- Keeps drips from a spilt drink off a power board in the base of a ward robot. Leads and cooling air must still get in and out.
- Datum: deck top and robot centre, x forward. The board spans x = -192 to -88 and y = ±75.
- Its leads rise 46 mm above the deck at x = -185, 70 at -162, 77 at -120 and 85 at -82, where one runs on forward into the column.
- In front stands a column with its face at x = -80.
- Behind, a round shell narrows from 216 mm inside radius at 42 mm height to 192 mm at 82 mm.
- A battery bracket, 40 mm wide, lies on the deck from x = -220 to -198; its screw heads reach 6 mm up.
- The deck takes M4 threads at x = -209, y = ±55.
- It goes in from the rear, after the wiring.
- 100 a year.

A closed box would trap heat and block the leads, so this is a roof with open sides. One strip of 2 mm aluminium, laser-cut and bent three times, makes foot, wall and roof. It needs no tool of its own.

The roof falls 10 mm over 75 mm toward the rear, then drops at 45 degrees, so water runs off behind the board. The steep part also follows the narrowing shell while clearing the leads. The wall stands 3 mm behind the board, and the roof ends 2 mm short of the column, past the board's front edge. At 166 mm wide it overhangs the board by 8 mm on each side.

A notch 50 mm wide and 12 mm high straddles the battery bracket. Both screws go through the rear foot, where a driver reaches them once the wiring is in.

The model, in build123d:

```python
"""Board cover. A roof over the power board, which sheds drips behind it; leads and air pass at its open sides."""

from build123d import *

ADD = Mode.ADD
CUT = Mode.SUBTRACT
CLEAR = {3: 3.4, 4: 4.5, 5: 5.5, 6: 6.6, 8: 9.0}
POST, POST_AT = 30, 65
COLUMN = POST_AT + POST / 2
POWER_BOARD, POWER_X = (104, 150), -140
ROOF_X, ROOF_W, ROOF_NOTCH = POWER_X - POWER_BOARD[0] / 2 - 3, POWER_BOARD[1] + 16, (50, 12)
ROOF, ROOF_SCREWS = [(ROOF_X - 22, 0), (ROOF_X, 0), (ROOF_X, 42), (ROOF_X + 38, 80), (-COLUMN - 2, 90)], [(ROOF_X - 14, y) for y in (-55, 55)]
BRACKET_T = 2


def rod(d, a, b, at=((0, 0),), on=Plane.XY, mode=ADD):
    """Round bosses or holes from a to b along the plane's normal."""
    with BuildSketch(on.offset(a)) as s:
        with Locations(*at):
            Circle(d / 2)
    extrude(s.sketch, b - a, dir=on.z_dir, mode=mode)


def pad(w, h, a, b, at=((0, 0),), r=0, on=Plane.XY, mode=ADD):
    """Rectangular pads or pockets from a to b along the plane's normal."""
    with BuildSketch(on.offset(a)) as s:
        with Locations(*at):
            if 2 * r >= min(w, h):
                SlotOverall(max(w, h), min(w, h), rotation=90 * (h > w))
            elif r:
                RectangleRounded(w, h, r)
            else:
                Rectangle(w, h)
    extrude(s.sketch, b - a, dir=on.z_dir, mode=mode)


def outline(points):
    """A face through (x, y) or (x, y, corner radius)."""
    with BuildSketch() as s:
        with BuildLine():
            Polyline(*[p[:2] for p in points], close=True)
        make_face()
        for p in points:
            if len(p) > 2:
                fillet(s.vertices().sort_by_distance((*p[:2], 0))[0], p[2])
    face = s.sketch.face()
    return face if face.normal_at().Z > 0 else -face


def prism(face, a, b, on=Plane.XY, mode=ADD):
    extrude(on.offset(a) * face, b - a, dir=on.z_dir, mode=mode)


def shifted(points, d):
    """A polyline moved d to its right."""
    ways = [(Vector(b[:2]) - Vector(a[:2])).normalized() for a, b in zip(points, points[1:])]
    rights = [Vector(w.Y, -w.X) for w in ways]
    moved = [Vector(p[:2]) + (m + n) * (d / (1 + m.dot(n))) for p, m, n in zip(points, rights[:1] + rights, rights + rights[-1:])]
    return [(v.X, v.Y) for v in moved]


def bent(points, t):
    """The section of a sheet that lies to the left of a polyline, bent at an inside radius of one thickness."""
    lefts = [(b[0] - a[0]) * (c[1] - b[1]) > (b[1] - a[1]) * (c[0] - b[0]) for a, b, c in zip(points, points[1:], points[2:])]
    other = shifted(points, -t)
    near = [points[0], *[(*p, 2 * t if left else t) for p, left in zip(points[1:], lefts)], points[-1]]
    far = [other[0], *[(*p, t if left else 2 * t) for p, left in zip(other[1:], lefts)], other[-1]]
    return outline(near + far[::-1])


with BuildPart() as p:
    prism(bent(ROOF, BRACKET_T), -ROOF_W / 2, ROOF_W / 2, Plane.XZ)
    pad(*ROOF_NOTCH, ROOF[0][0], ROOF_X, [(0, ROOF_NOTCH[1] / 2)], on=Plane.YZ, mode=CUT)
    rod(CLEAR[4], 0, BRACKET_T, ROOF_SCREWS, mode=CUT)

result = p.part
```
